- One axle carries both rear wheels of a laboratory cabinet, which is tipped back onto them to be moved.
- Datum: the cabinet's middle plane and the axle's own line, 50 mm above ground.
- The base's side skirts, 2 mm sheet with 9 mm holes on the axle's line, have their inner faces 353 mm from the middle. They carry its ends.
- Wheels: bought, nylon, 100 mm across and 25 mm wide, bore 15.2 mm, centred 308 mm either side of the middle. They turn freely but must not wander sideways.
- The base sheet's underside is 18 mm above the axle's line. Each wheel rises through a slot in it, 31 mm wide and 98 mm long, centred on the wheel.
- Load: 234 kg filled. On an uneven floor one wheel may take half, 1,150 N.
- Floors are mopped, and reagents may drip.
- 400 a year.

Each wheel sits 45 mm inside its skirt, so the axle works in bending. Taking the whole 1,150 N at that lever, a 15 mm bar sees 1,150 x 45 / 331 = 156 MPa, below the roughly 205 MPa at which 304 yields. A 12 mm bar would see about 305 MPa and stay bent.

The part is plain round bar sawn to 706 mm, the distance between the skirts. Its ends butt against them and keep them apart. Each end is tapped M8, 17 mm deep in a 21 mm hole, for a screw from outside. The holes stop well short of the wheels, so the bar is solid where it bends most.

The wheels run directly on the bar. Push-on washers either side of each wheel grip the plain surface, so no grooves have to be turned. Stainless steel bears wet floors without paint, which the wheels would rub off.

CAD program (CadQuery, mm):

```python
"""Axle, drawn upright along Z; the cabinet's middle plane is z = 0."""

import cadquery as cq

HALF = 355
THICK = 2
AXLE_D = 15

end = HALF - THICK

result = cq.Workplane("XY").circle(AXLE_D / 2).extrude(end, both=True)

# Blind threads: 8 x 17 over a 6.8 core, 21 deep
for face in (">Z", "<Z"):
    result = result.faces(face).workplane().cboreHole(6.8, 8, 17, depth=21)
```
